- Needed: 600 a year, one for each end of a robot's hydropneumatic counterbalance.
- It joins the cylinder, or its rod, to a fixed pin and lets it swing and tilt slightly.
- Bearing: sealed spherical roller bearing, 40 x 80 x 28 mm, its outer ring held in the eye.
- The pin stands on a casting. A 56 mm collar holds the bearing 16 mm off that casting, which the eye must not touch.
- On the bearing's other side lie a 48 x 4 mm end washer and an M10 screw head.
- Cylinder side: an M22 x 1.5 stud reaches 27 mm into the eye, square to the pin and in the bearing's mid-plane. Its shoulder bears on a face 80 mm from the pin's axis. On the cylinder's eye a 1.5 mm shim lies between them and is peeled to set the eye's angle, so that stud may reach up to 28.5 mm.
- Load: 29 to 59 kN pull, repeated at every stroke.

A pulsating pull of 59 kN has to pass from a thread round a bearing, so I use ductile iron, sand-cast close to shape with 1.2° of draft.

The ring is 116 mm across and 54 wide. Beside the bearing about 2,010 mm² of iron remains, so the mean stress is 59,000 / 2,010 = 29 MPa. Fillets of 16 mm lead the ring into a 54 mm wide shank.

The bearing seat is 0.03 mm tight and 41 mm deep. It ends on a 13 mm shoulder with a 70 mm hole, through which the pin's collar passes. This puts the bearing exactly in the middle of the width and leaves 3 mm to the casting behind. In front, a 13 mm recess surrounds the washer and most of the screw head.

The shank is faced at 80 mm and tapped 29.5 deep, so the stud's shoulder seats before its end touches bottom.

The model, in build123d:

```python
"""Balancer eye. The pin's axis is z, and the stud enters from +x. z = 0 is the eye's rear face, 3 mm off the casting; the bearing goes in from +z."""

import math
from typing import NamedTuple
from build123d import *

class Holes(NamedTuple):
    """Holes at points of a plane whose z looks out of the metal. kind: drill, ream or tap; sink: diameter and depth of a counterbore; fine: a fine pitch; cone: another drill point than the usual."""
    plane: Plane
    points: list
    d: float
    depth: float
    kind: str = "drill"
    through: bool = False
    sink: tuple = (0, 0)
    fine: float = 0
    cone: float = 0

    @property
    def pitch(self):
        return (self.fine or PITCH[self.d]) if self.kind == "tap" else 0


def facing(way, x=0.0, y=0.0, z=0.0):
    """The plane through a point that looks along an axis. Its own x is the piece's x (y where it looks along x)."""
    normal = [0, 0, 0]
    normal["xyz".index(way[1])] = 1 if way[0] == "+" else -1
    return Plane((x, y, z), x_dir=(0, 1, 0) if way[1] == "x" else (1, 0, 0), z_dir=normal)


PITCH = {3: 0.5, 4: 0.7, 5: 0.8, 6: 1, 8: 1.25, 10: 1.5, 12: 1.75, 14: 1.5, 16: 2, 18: 1.5, 20: 2.5, 22: 1.5, 24: 3, 25: 1.5}
DRILL_POINT = 140
TAP_RUN_OUT = 3
LEAD_IN = 0.5
SEAT_GRIP = 0.03
EYE_R = 58
EYE_W = 54
EYE_SHANK = 80
EYE_DRAFT = 1.2
EYE_BORE = facing("+z", z=EYE_W), [(80 - SEAT_GRIP, 41), (70, EYE_W)]
EYE_THREAD = Holes(facing("+x", EYE_SHANK), [(0, EYE_W / 2)], 22, 29.5, "tap")


def outline(corners):
    """A face from corners (x, y) or (x, y, radius)."""
    spans = []
    for k, (x, y, *r) in enumerate(corners):
        here = Vector(x, y)
        back, on = ((Vector(*corners[i % len(corners)][:2]) - here).normalized() for i in (k - 1, k + 1))
        half = math.radians(back.get_angle(on)) / 2
        if r and r[0]:
            leg = r[0] / math.tan(half)
            spans.append((here + back * leg, here + (back + on).normalized() * (r[0] / math.sin(half) - r[0]), here + on * leg))
        else:
            spans.append((here,))
    edges = []
    for span, following in zip(spans, spans[1:] + spans[:1]):
        if len(span) == 3:
            edges.append(Edge.make_three_point_arc(*span))
        if (following[0] - span[-1]).length > 1e-6:
            edges.append(Edge.make_line(span[-1], following[0]))
    return Face(Wire(edges))


def spin(profile, plane=Plane.XY, mode=Mode.ADD):
    """Revolves a profile of (radius, height) corners about the plane's normal."""
    return revolve(plane.location * Plane.XZ.location * outline(profile), Axis(plane.origin, plane.z_dir), mode=mode)


def bore(plane, steps):
    """A stepped bore under the plane: (diameter, depth) from the mouth inward, with a lead-in at the mouth."""
    r = steps[0][0] / 2
    profile, top = [(0, 0), (r + LEAD_IN, 0)], LEAD_IN
    for d, depth in steps:
        profile += [(d / 2, -top), (d / 2, -depth)]
        top = depth
    spin([*profile, (0, -top)], plane, Mode.SUBTRACT)


def drill(*patterns):
    """Cuts hole patterns. A blind hole ends in the drill's point."""
    tools = []
    for h in patterns:
        r, end = h.d / 2, h.depth
        profile = [(0, 0), *([(h.sink[0] / 2, 0), (h.sink[0] / 2, -h.sink[1])] if h.sink[0] else []), (r, -h.sink[1]), (r, -end)]
        if not h.through and h.kind != "drill":
            r, deeper = (r - h.pitch / 2, TAP_RUN_OUT * h.pitch) if h.kind == "tap" else (r - 0.25, 0.02 if h.cone else 1)
            profile += [(r, -end), (r, -end - deeper)]
            end += deeper
        point = 0 if h.through else r / math.tan(math.radians((h.cone or DRILL_POINT) / 2))
        tool = Solid.revolve(Plane.XZ.location * outline([*profile, (0, -end - point)]), 360, Axis.Z)
        tools += [h.plane.location * Pos(x, y) * tool for x, y in h.points]
    add(tools, mode=Mode.SUBTRACT)


def eye_body(stock=0):
    with BuildPart() as body:
        with BuildSketch(Plane.XY.offset(-stock)) as plan:
            Circle(EYE_R)
            Rectangle(EYE_SHANK + 3, EYE_W, align=(Align.MIN, Align.CENTER))
            fillet(plan.vertices().filter_by_position(Axis.X, 1, EYE_R), 16)
        extrude(amount=EYE_W + 2 * stock, taper=EYE_DRAFT)
    return body.part


with BuildPart() as eye:
    add(eye_body())
    split(bisect_by=EYE_THREAD.plane, keep=Keep.BOTTOM)
    bore(*EYE_BORE)
    drill(EYE_THREAD)

result = eye.part
```
